In our drone the tilt servo rides inside the camera head. Its output must therefore be tied to the fixed fork outside, so that the head turns and the shaft does not. I need that tie.

Measure from the shoulder of the servo's output. The output is a D-shaped stub, 2.6 mm in diameter and 2.8 mm long, with its flat 0.85 mm from the axis. The shaft then runs out through a 5.0 mm bore in the head, which turns round it. From 13.7 to 15.1 mm it passes a rib in the fork, whose slot has two crushable ridges 1.92 mm apart. The fork is split along the shaft's axis, so the shaft is laid into the slot from the side, through a flared mouth. The fork's outer wall leaves room to about 18 mm.

The servo gives 15 mN m, with peaks of 30. Any slack at either end shows as a nodding picture. The shaft is pushed on by hand.

Slack is the enemy here, so both ends are press fits. The D-shaped socket is 0.04 mm tight on each side and 3 mm deep, so the 2.8 mm stub does not bottom. At the far end two flats, 2.0 mm apart over the last 2.8 mm, crush the fork's ridges by the same 0.04 mm a side.

Acetal is tough enough to be pressed on without splitting, and slides well if the turning head touches it. The part is moulded and pulled along its own axis, which suits its taper.

The socket end is 4.6 mm across for wall round the stub, and still clears the 5.0 mm bore. Beyond it the shaft slims to 3.2 mm. The flats are the weakest section in twist: 30 mN m gives about 11 MPa there.

Overall length is 15.8 mm, which carries the flats 0.7 mm past the rib. A chamfer in the socket's mouth starts that fit by hand. The one at the far end only breaks the edge: the flats go into the slot sideways, and its flared mouth leads them in.

CAD program (CadQuery, mm):

```python
"""Tilt shaft. Pressed on the servo's flatted spline at z = 0, and by two flats into the rib in the fork"""

import math
import cadquery as cq

DRAFT = 1.0
LEAD_IN = 0.3
SPLINE_D = 2.6
SHAFT_D = 3.2
SHAFT_FLATS = 2.0
SHAFT_X = (11.2, 27)
SPLINE_GRIP = 0.04


def lean(height, draft=DRAFT):
    return abs(height) * math.tan(math.radians(draft))


def turned(profile):
    """A profile (radius, z) revolved about an upright axis."""
    return cq.Workplane("XZ").polyline(profile).close().revolve(360, (0, 0, 0), (0, 1, 0))


def servo_spline(play, long):
    flat = cq.Workplane("XY").box(3, 6, long, centered=(False, True, False)).translate((0.85 + play, 0, 0))
    return cq.Workplane("XY").circle(SPLINE_D / 2 + play).extrude(long).cut(flat)


long = SHAFT_X[1] - SHAFT_X[0]
shaft = turned([(0, 0), (2.3, 0), (2.25, 3.9), (SHAFT_D / 2 + 0.15, 4.6), (SHAFT_D / 2, long - 0.3), (SHAFT_D / 2 - 0.3, long), (0, long)])
flats = (
    cq.Workplane("XY", origin=(0, 0, long - 2.8))
    .pushPoints([(0, side * (SHAFT_FLATS / 2 + 1)) for side in (1, -1)])
    .rect(6, 2)
    .extrude(2.8)
)
lead_r = (SPLINE_D + LEAD_IN) / 2
lead_in = turned([(0, 0), (lead_r, 0), (lead_r - 45 * lean(LEAD_IN), LEAD_IN), (0, LEAD_IN)])

result = shaft.cut(flats).cut(servo_spline(-SPLINE_GRIP, 3)).cut(lead_in)
```
